Please design the base of a bench-top electric sausage stuffer. Two uprights stand on its top face, 38 mm above the worktop. Each is held by two M8 bolts; from the base's centre these lie 139 mm to the left or right, and 46 mm to the front and back. The uprights reach out to 150 mm.

Four rubber feet, 10 mm tall, sit 25 mm in from the sides, under plates that we weld into the corners level with the base's lower edge. A stiffening rail is welded underneath along each pair of bolts.

The base carries weight only: 490 N with a full load, and 338 N when the machine is empty. The operator also pushes backwards with about 80 N at 547 mm above the worktop, and the machine must not tip. The worktop space is 460 x 350 mm. Expect water, fat and detergent daily. We need 2,000 a year.

Tipping sets the depth. The push makes 80 x 547 = 44 Nm. With a depth of 310 mm the feet would stand 130 mm from the middle, and the weight would hold 490 x 130 = 64 Nm with a full load, but only 338 x 130 = 44 Nm when empty. That is no more than the push, so the empty machine might tip. The depth is therefore 350 mm, all that the worktop space allows; the feet stand 150 mm from the middle, and the empty machine holds 338 x 150 = 51 Nm, 7 Nm more than the push. The length is 410 mm, which leaves 55 mm beyond each upright.

As the load is only weight, a tray of 1.5 mm 304 sheet is enough, with rails under the bolts. The flat top is 312 mm deep, so we ask the rails' designer for a length of 310 mm instead of 270 mm; shorter rails would leave 21 mm of bare sheet before the slopes at front and back. It is laser cut and folded, its corners are welded, and it is polished. All round, the edge first slopes down at 40 degrees over 15 mm, so that water runs off, and then turns into an upright skirt. The two folds also stiffen the sheet. The skirt ends 28 mm below the top face, level with the top of the feet. Bends have an inner radius of one thickness. Four 9 mm holes take the M8 bolts.

The part in OpenSCAD (millimetres):

```openscad
// Base. The origin is the middle of the top face, 38 mm above the worktop, and z points up.

$fn = 96;

BASE_L = 410;
BASE_W = 350;  // keeps the empty machine from tipping
BASE_T = 1.5;
// the mitres are welded shut, but drawn as folded
BASE_TOP = 38;
BASE_DROP = 15;
BASE_SLOPE = 40;
FOOT_H = 10;
BOLT_X = 139;
BOLT_Y = 46;
CLEAR_8 = 9;  // clearance hole
SIDES = [-1, 1];
FRAME_BOLTS = [for (i = SIDES, j = SIDES) [i * BOLT_X, j * BOLT_Y]];

t = BASE_T;
slope = BASE_SLOPE;
upper = 2 * t * tan(slope / 2);
lower = 2 * t * tan(45 - slope / 2);
inset = BASE_DROP / tan(slope) + upper;
ramp = BASE_DROP / sin(slope) - upper - lower;
length = BASE_L - 2 * inset;
width = BASE_W - 2 * inset;
flare = ramp * cos(slope) + t / 2;
skirt = BASE_TOP - FOOT_H - BASE_DROP - lower;
eps = 0.01;

// Points of a bend, with angles measured from straight up.
function bend(centre, r, from, to, steps = 12) =
    [for (k = [0:steps])
        let (a = from + (to - from) * k / steps)
        centre + r * [sin(a), cos(a)]];

// One face of the folded sheet, from the plate to the lower rim.
function face(r) =
    let (
        c1 = [0, -2 * t],
        c2 = c1 + ramp * [cos(slope), -sin(slope)]
    )
    concat(
        [[-eps, r - 2 * t]],
        bend(c1, r, 0, slope),
        bend(c2, r, slope, 90),
        [c2 + [r, -skirt]]
    );

module section() {
    inner = face(t);
    polygon(concat(face(2 * t), [for (k = [len(inner) - 1:-1:0]) inner[k]]));
}

// Outline of the flange, seen square to the ramp, which starts at x = 0.
module outline(w) {
    a = w / 2;
    b = a + flare;
    far = BASE_TOP;
    polygon([
        [-far, -a], [0, -a], [ramp, -b], [ramp + far, -b],
        [ramp + far, b], [ramp, b], [0, a], [-far, a]
    ]);
}

// Edge flange, inner radius t, from the middle of an edge of the top face, outwards along x.
module flange(w) {
    intersection() {
        rotate([90, 0, 0])
            linear_extrude(height = w + 2 * flare + 2, center = true)
                section();
        translate([0, 0, -2 * t])
            rotate([0, slope, 0])
                linear_extrude(height = 2 * BASE_TOP, center = true)
                    outline(w);
    }
}

module plate() {
    translate([0, 0, -t])
        linear_extrude(height = t)
            difference() {
                square([length, width], center = true);
                for (p = FRAME_BOLTS)
                    translate(p)
                        circle(d = CLEAR_8);
            }
}

union() {
    plate();
    for (a = [0, 180]) {
        rotate(a)
            translate([length / 2, 0, 0])
                flange(width);
        rotate(a + 90)
            translate([width / 2, 0, 0])
                flange(length);
    }
}
```
